This upright carries the head of a small outdoor solar tracker. Heights count from the underside of its foot. The foot has a 38.3 mm bore whose floor is at 3 mm, and six 3 mm blind rivets, evenly spaced, enter it at 10.5 mm. The head rests on the upright's top end at 199 mm, with a 33.6 mm spigot reaching 30 mm down inside. An M5 screw at 184 mm clamps the spigot from outside and must allow the head to turn 45 degrees each way. A rubber grommet for an 18 mm hole in a 2 mm wall sits at 36 mm, on the same side as the screw. The panel puts about 3 N m of bending on the part, and a jammed drive twists it with 5 N m. 3,000 are needed a year.

Bending is slight: 3 N m on a 38 x 2 mm tube gives under 2 MPa, and about 5 MPa where the swivel slot cuts it. The neighbours set the section instead. The outside fits the foot's bore with 0.3 mm of play, the 34 mm inside takes the spigot, and the 2 mm wall fits the grommet's groove.

I saw it from stock 6063-T6 tube, 196 mm long, mill the openings and powder-coat it against weather. Nothing needs turning.

The swivel slot is 6 mm wide, with end centres 24.5 mm apart measured straight across the tube. At 45 degrees the screw's shank just reaches the slot's end at the outer surface, so the slot is also the stop. It leaves 12 mm of full tube above it. Six 3.1 mm holes take the rivets, one directly below the grommet.

The model, in CadQuery:

```python
"""Tube."""

import cadquery as cq

FLANGE_T = 3
TUBE_D = 38
TUBE_WALL = 2
TUBE_TOP = 199
RIVETS = 6
RIVET_ANGLES = [360 * k / RIVETS - 90 for k in range(RIVETS)]  # the first under the grommet
RIVET_Z = 10.5
RIVET_HOLE = 3.1
GROMMET_Z = 36
GROMMET_HOLE = 18
SWIVEL_Z = 184
SWIVEL_SLOT_W = 6
SWIVEL_SLOT_L = 24.5  # between the centres of its ends, across the tube

tube = (
    cq.Workplane("XY", origin=(0, 0, FLANGE_T))
    .circle(TUBE_D / 2)
    .circle(TUBE_D / 2 - TUBE_WALL)
    .extrude(TUBE_TOP - FLANGE_T)
)

grommet_hole = (
    cq.Workplane("XZ", origin=(0, 0, GROMMET_Z))
    .circle(GROMMET_HOLE / 2)
    .extrude(TUBE_D)
)
swivel_slot = (
    cq.Workplane("XZ", origin=(0, 0, SWIVEL_Z))
    .slot2D(SWIVEL_SLOT_L + SWIVEL_SLOT_W, SWIVEL_SLOT_W)
    .extrude(TUBE_D)
)
tube = tube.cut(grommet_hole).cut(swivel_slot)

rivet_hole = (
    cq.Workplane("YZ", origin=(0, 0, RIVET_Z))
    .circle(RIVET_HOLE / 2)
    .extrude(TUBE_D)
)
for angle in RIVET_ANGLES:
    tube = tube.cut(rivet_hole.rotate((0, 0, 0), (0, 0, 1), angle))

result = tube
```
